Air at 4 to 7 bar holds a gas valve open and a spring shuts it when the air goes; this part houses the piston and spring and stands on the valve's bonnet, whose 16 mm top face (the datum) has an M8 x 1 thread 10.8 mm deep. Upward from there, the piston's 4 mm rod passes the bonnet, its 9.9 mm neck starts at 4.5 mm, its 36.9 mm disc lies from 16.5 to 22.5 mm when open and sinks 0.6 mm, both with O-rings, and a lid threaded M42 x 1.5 inside must stop the piston at 46.5 mm. Air comes through a G1/8 fitting with a 6 mm thread, the spring pulls lid and valve apart with 290 N when shut, and a straight key must reach two screws 27 mm from its axis; 200 are needed a year, for indoor use.

The piston seals at its neck and its disc, so the two bores must share one axis. Both, 10 and 37 mm, are turned in one chucking, with 0.8 mm chamfers that lead the O-rings in.

A hollow M8 x 1 spigot, 9 mm long, screws into the bonnet. Its relief is the weakest section: 6.4 mm outside and 4.2 mm inside leave 18 mm², and 290 N puts 16 MPa on it. That wall is only 1.1 mm thick and also takes the tightening, which is why the part is stainless steel.

Round the pressed air the wall is 4 mm, and 7 bar gives 0.7 x 37 / (2 x 4) = 3 MPa. At the top the outside steps down to the lid's M42 thread.

Two flats 41 mm apart take a spanner. One also gives the air fitting a flat face to seal on. From its port a 2.5 mm hole rises to the floor of the large bore, outside the neck's ring, so air arrives under the disc.

The part in CadQuery (millimetres):

```python
"""Cylinder. It screws into a valve's bonnet in place of the stem."""

import cadquery as cq

PILOT = 3
G18 = 9.73
G18_CORE = 8.8
BOSS_PITCH = 1.5
RELIEF = 3
RELIEF_DEEP = 1.6
STEM = 8
FINE = 1
CYLINDER_D, CYLINDER_FLATS, CYLINDER_BORE, CYLINDER_BASE, CYLINDER_BOSS, CYLINDER_BOSS_L, CYLINDER_SPIGOT = 45, 41, 37, 15, 42, 14, 9
ROD_HOLE = 4.2
NECK = 10
NECK_FLOOR = 3
PISTON_T = 6
PISTON_GAP = 1.5
RING_LEAD = 0.8
SHUT_SPRING = dict(wire=3.2, outer=22, active_coils=4, free_length=33, fitted_length=24)
PISTON_TOP = CYLINDER_BASE + PISTON_GAP + PISTON_T
CYLINDER_H = PISTON_TOP + SHUT_SPRING["fitted_length"]
PORT_Z, PORT_DEEP, AIR_HOLE, AIR_HOLE_Y = CYLINDER_BASE / 2, 7.5, 2.5, -11.5

AIR_PORT = cq.Workplane("XZ", origin=(0, -CYLINDER_FLATS / 2, PORT_Z))

boss = CYLINDER_H - CYLINDER_BOSS_L
cylinder = (
    cq.Workplane("XY", origin=(0, 0, -CYLINDER_SPIGOT))
    .circle(STEM / 2).extrude(CYLINDER_SPIGOT - 2 * FINE)
    .faces(">Z").workplane().circle((STEM - RELIEF_DEEP * FINE) / 2).extrude(2 * FINE)
    .faces(">Z").workplane().circle(CYLINDER_D / 2).extrude(boss - RELIEF)
    .faces(">Z").workplane().circle((CYLINDER_BOSS - RELIEF_DEEP * BOSS_PITCH) / 2).extrude(RELIEF)
    .faces(">Z").workplane().circle(CYLINDER_BOSS / 2).extrude(CYLINDER_BOSS_L)
    .faces("<Z").edges().chamfer(0.5)
)

for d, z in ((ROD_HOLE, -CYLINDER_SPIGOT), (NECK, NECK_FLOOR), (CYLINDER_BORE, CYLINDER_BASE)):
    cylinder = cylinder.cut(cq.Workplane("XY", origin=(0, 0, z)).circle(d / 2).extrude(CYLINDER_H - z))

neck_rim = cq.selectors.BoxSelector(
    (-NECK, -NECK, CYLINDER_BASE - 1), (NECK, NECK, CYLINDER_BASE + 1), boundingbox=True
)
cylinder = cylinder.edges(neck_rim).chamfer(RING_LEAD)
cylinder = cylinder.faces(">Z").edges().chamfer(RING_LEAD)

flats = (
    cq.Workplane("XY")
    .pushPoints([(0, (CYLINDER_FLATS + CYLINDER_D) / 2), (0, -(CYLINDER_FLATS + CYLINDER_D) / 2)])
    .rect(2 * CYLINDER_D, CYLINDER_D)
    .extrude(CYLINDER_BASE)
)
air_hole = (
    cq.Workplane("XY", origin=(0, AIR_HOLE_Y, PORT_Z))
    .circle(AIR_HOLE / 2)
    .extrude(CYLINDER_BASE - PORT_Z)
)

result = (
    cylinder.cut(flats)
    .cut(AIR_PORT.circle(G18 / 2).extrude(-PORT_DEEP))
    .cut(AIR_PORT.circle(G18_CORE / 2).extrude(-PORT_DEEP - PILOT, combine=False))
    .cut(air_hole)
)
```
